The left end of a robot's brush head needs an outer plate that closes off the roller's drive belt and holds the covers' ends. Datum: the roller's axis; sizes are to the rear and up.

- It stands 23 mm outside the drive plate on three 10 mm pillars with M5 screws, at (79, 86), (−33, 86) and (−59, 2).
- A thin hood lies over it: top at 103, rear at 96, front at −106, with a 45° facet between top and front. One M4 screw holds it at −38.
- The belt runs to a pulley at (131, 49). The roller can be lowered 11 mm. A 1.5 mm sheet guard wraps the belt below, behind and above, on M4 screws; its outside lies at 160.5 to the rear and 78.5 up.
- A skid is screwed under the lower edge, which falls from (−106, −2) to (−19, −36).

The skid can push up with 135 N. The outer face must be flush. Keep it light, as it hangs far from the pivot. 300 a year, washed daily.

Hood, belt guard and skid all need threads in the plate's edge. M4 in 8 mm plate leaves 2 mm each side, so I take 8 mm 6061, laser-cut to the covers' inner outline. Seven M4 threads follow that edge: one for the hood, three for the guard and three for the skid. One of the skid's lies behind the guard sheet.

Only the edge needs the thickness. Two pockets, 5.5 mm deep, are milled from the belt's side and leave a 2.5 mm skin. They remove about 15,700 mm² × 5.5 mm, or 0.23 kg. Their 7 mm corners suit a stout cutter, and the outer face stays closed.

The three pillar screws are countersunk from outside, so nothing stands proud. The lower rear edge runs parallel to the belt with the roller at its lowest, so the guard clears the belt at every brush setting. Powder coat protects the plate.

The model, in build123d:

```python
"""Guard plate. x = 0 is its face towards the belt; y runs to the rear and z up, and the roller's axis lies at y = -529, z = 70."""

import math
from functools import cache
from build123d import *

PITCH = {3: 0.5, 4: 0.7, 5: 0.8, 6: 1, 8: 1.25}
CLEAR = {3: 3.4, 4: 4.5, 5: 5.5, 6: 6.6, 8: 9}
SKIN = 1.5
HEAD_H = 174
HOOD_REAR, HOOD_CREASE, HOOD_FRONT, HOOD_LOW = -432, -579, -636, 62
HOOD_T = 1.2
HOOD_KNEE = HEAD_H - (HOOD_CREASE - HOOD_FRONT)
TOP_SCREW_Y = -567
PLATE_T = 8
POCKET_DEPTH = 5.5
POCKET_R = 7
ROLLER_Y = -529
ROLLER_D = 140
ROLLER_Z = ROLLER_D / 2
UNIT_PITCH = 53
UNIT_TILTS = (10, 23, 36)  # each bearing swings about its rear screw to one of three holes; the belt's centres stay within 0.7
BRUSH_CENTRES = 140
BELT_RISE = 20.5
MOTOR_Y, MOTOR_Z = ROLLER_Y + BRUSH_CENTRES * math.cos(math.radians(BELT_RISE)), ROLLER_Z + BRUSH_CENTRES * math.sin(math.radians(BELT_RISE))
GUARD_REAR, GUARD_TOP, GUARD_GAP, GUARD_SCREWS = -368.5, 148.5, 26.5, (85, 135)
PILLARS = [(-450, 156), (-562, 156), (-588, 72)]
CHIN_Y = -548
SKID_T = 6
SKID_SCREWS = (25, 68, 40)
X, Y, Z = Vector(1, 0, 0), Vector(0, 1, 0), Vector(0, 0, 1)


def polar(centre, r, degrees):
    return centre[0] + r * math.cos(math.radians(degrees)), centre[1] + r * math.sin(math.radians(degrees))


def blend(before, corner, after, r):
    """Start, middle and end of the arc of radius r that rounds a corner."""
    u, v = (before - corner).normalized(), (after - corner).normalized()
    half = math.radians(u.get_angle(v)) / 2
    return corner + u * (r / math.tan(half)), corner + (u + v).normalized() * (r / math.sin(half) - r), corner + v * (r / math.tan(half))


class Outline(BaseSketchObject):
    """A polygon of corners (x, y) or (x, y, radius)."""

    def __init__(self, corners, r=0, mode=Mode.ADD):
        points, arcs = [Vector(*c[:2]) for c in corners], []
        for k, c in enumerate(corners):
            radius = c[2] if len(c) > 2 else r
            arcs.append(blend(points[k - 1], points[k], points[(k + 1) % len(points)], radius) if radius else (points[k],))
        edges = []
        for arc, following in zip(arcs, arcs[1:] + arcs[:1]):
            edges += [Edge.make_three_point_arc(*arc)] if len(arc) > 1 else []
            edges += [Edge.make_line(arc[-1], following[0])] if (arc[-1] - following[0]).length > 1e-6 else []
        face = Face(Wire(edges))
        super().__init__(face if face.normal_at().Z > 0 else -face, mode=mode)


def drilled(at, along, d, depth, **more):
    return {"at": tuple(at), "along": tuple(along), "d": d, "depth": depth, **more}


def tapped(at, along, size, length, through=False):
    depth = length if through else length + 3 * PITCH[size]
    return drilled(at, along, round(size - PITCH[size] + 0.01, 1), round(depth, 1), tap=size, tap_depth=length)


def sunk(at, along, size, depth):
    return drilled(at, along, CLEAR[size], depth, countersink=round(2.24 * size, 2))


def revolved(section):
    return Solid.revolve(Face(Wire.make_polygon([(r, 0, z) for r, z in section])), 360, Axis.Z)


class Holes(BasePartObject):
    """Drilled, reamed, tapped and countersunk holes from a table; a blind one ends in the drill's point."""

    def __init__(self, table):
        tools = []
        for h in table:
            r, depth = h.get("ream", h["d"]) / 2, h["depth"]
            side = [(r, 0), (r, depth)]
            if "tap" in h:
                side = [(h["tap"] / 2, 0), (h["tap"] / 2, h["tap_depth"])] + [(r, h["tap_depth"]), (r, depth)] * (depth > h["tap_depth"])
            if "countersink" in h:
                side = [(h["countersink"] / 2, 0), (r, h["countersink"] / 2 - r), (r, depth)]
            tools.append(Plane(h["at"], z_dir=h["along"]).location * revolved([(0, 0), *side, (0, depth + 0.6 * r)]))
        super().__init__(Compound(tools), mode=Mode.SUBTRACT)


UNDER_TOP, IN_REAR, IN_FRONT = HEAD_H - HOOD_T, HOOD_REAR - HOOD_T, HOOD_FRONT + HOOD_T
FACET = HOOD_T * math.tan(math.radians(22.5))
ROOF = [(IN_REAR, UNDER_TOP, 3), (HOOD_CREASE + FACET, UNDER_TOP, 3), (IN_FRONT, HOOD_KNEE - FACET, 3)]
ROLLER = (ROLLER_Y, ROLLER_Z)
UNIT_PIVOT = polar(ROLLER, UNIT_PITCH / 2, UNIT_TILTS[0])
ROLLER_LOW = polar(UNIT_PIVOT, -UNIT_PITCH / 2, UNIT_TILTS[-1])
GUARD_RISE = math.degrees(math.atan2(MOTOR_Z - ROLLER_LOW[1], MOTOR_Y - ROLLER_LOW[0]))
ROOF_HOLE = tapped((PLATE_T / 2, TOP_SCREW_Y, UNDER_TOP), -Z, 4, 8)


def guard_line(along, gap=GUARD_GAP):
    """A point under the roller's belt, so far along it from the roller at its lowest."""
    return polar(polar(ROLLER_LOW, gap, GUARD_RISE - 90), along, GUARD_RISE)


def guard_corner(y, gap):
    return y, guard_line(0, gap)[1] + (y - guard_line(0, gap)[0]) * math.tan(math.radians(GUARD_RISE))


NOSE = (IN_FRONT, HOOD_LOW + SKID_T)
KEEL_HEEL = guard_line(0, GUARD_GAP + SKIN)
CHIN = (CHIN_Y, KEEL_HEEL[1], SKID_T + 2)
RAMP = math.degrees(math.atan2(CHIN[1] - NOSE[1], CHIN[0] - NOSE[0]))
RAMP_WAY, GUARD_WAY = [Vector(0, *polar((0, 0), 1, angle + 90)) for angle in (RAMP, GUARD_RISE)]
SKID_SEATS = [(Vector(0, *polar(NOSE, s, RAMP)), RAMP_WAY) for s in SKID_SCREWS[:2]] + [(Vector(0, *guard_line(SKID_SCREWS[2], GUARD_GAP + SKIN)), GUARD_WAY)]


def skid_threads(guard):
    """In a plate's edge; the last lies behind the belt guard's thickness."""
    return [tapped(p + X * (PLATE_T / 2) + way * gap, way, 4, 10) for (p, way), gap in zip(SKID_SEATS, (0, 0, guard))]


GUARD_POCKETS = [[(-502, 164), (-550, 164), (-550, 53), (-512, 53), (-384, 111), (-384, 124)],
                 [(-558, 143), (-592, 143), (-626, 109), (-626, 84), (-558, 84)]]
GUARD_PLATE_HOLES = ([ROOF_HOLE] + skid_threads(SKIN) + [sunk((PLATE_T, *p), -X, 5, PLATE_T) for p in PILLARS]
                     + [tapped((PLATE_T / 2, *guard_line(s)), GUARD_WAY, 4, 8) for s in GUARD_SCREWS]
                     + [tapped((PLATE_T / 2, GUARD_REAR - SKIN, MOTOR_Z + 5), -Y, 4, 8)])


@cache
def make_guard_plate():
    rear, top = GUARD_REAR - SKIN, GUARD_TOP - SKIN
    with BuildPart() as plate:
        with BuildSketch(Plane.YZ):
            Outline([*ROOF, NOSE, CHIN, (*guard_line(-SKIN / math.tan(math.radians(GUARD_RISE))), SKID_T + 2),
                     guard_corner(rear, GUARD_GAP), (rear, top), (IN_REAR, top)], r=3)
        extrude(amount=PLATE_T)
        with BuildSketch(Plane.YZ):
            for pocket in GUARD_POCKETS:
                Outline(pocket, r=POCKET_R)
        extrude(amount=POCKET_DEPTH, mode=Mode.SUBTRACT)
        Holes(GUARD_PLATE_HOLES)
    return plate.part


result = make_guard_plate()
```
